The washable cloth pad of a window-cleaning robot is held on a flat ABS plate, and users pull it off by hand. This part holds it along one side; there is one on each of the four sides.

- The plate has a recess of 124.4 x 18.4 mm, 0.5 mm deep.
- Screw holes 7 mm across open into the recess, up to 48 mm from its centre lengthwise and 4 mm off its long axis. They must be covered, and a workshop must be able to reach them again.
- The pad's back is loop cloth, 1.5 mm thick.
- Dragging the wet pad over the glass takes 8 N, shared by the four sides.
- It stays damp for long periods and sees frequent removal of the pad.
- Yearly need: 200,000.

Hook tape grips the loop cloth directly, so the pad needs no clips and peels off by hand. The pull is small: 2 N on 124 x 18 mm is under 1 kPa in shear.

The tape is 1 mm thick in a 0.5 mm recess. Half of it stands proud and sinks into the 1.5 mm loop cloth, while the recess's edge keeps the strip from creeping sideways. At 124 x 18 mm it has 0.2 mm of room all round, so it drops in without buckling.

One plain strip covers every screw hole: the farthest edge of a hole is 51.5 mm along and 7.5 mm across, inside the strip's 62 and 9 mm. Its adhesive back lets a workshop peel it off, though a new strip must then be fitted.

It is die cut from self-adhesive tape, with 0.5 mm corners.

The part in FreeCAD (millimetres):

```python
"""Hook strip."""

import FreeCAD as App
import Part
from FreeCAD import Vector

STRIP_L = 124
STRIP_W = 18
STRIP_T = 1


def oblong(w, l, h, r):
    """A centred plate standing on z = 0, with its upright edges rounded."""
    plate = Part.makeBox(w, l, h, Vector(-w / 2, -l / 2, 0))
    upright = [e for e in plate.Edges if e.BoundBox.ZLength > h / 2]
    return plate.makeFillet(r, upright)


result = oblong(STRIP_L, STRIP_W, STRIP_T, 0.5)
Part.show(result)
```
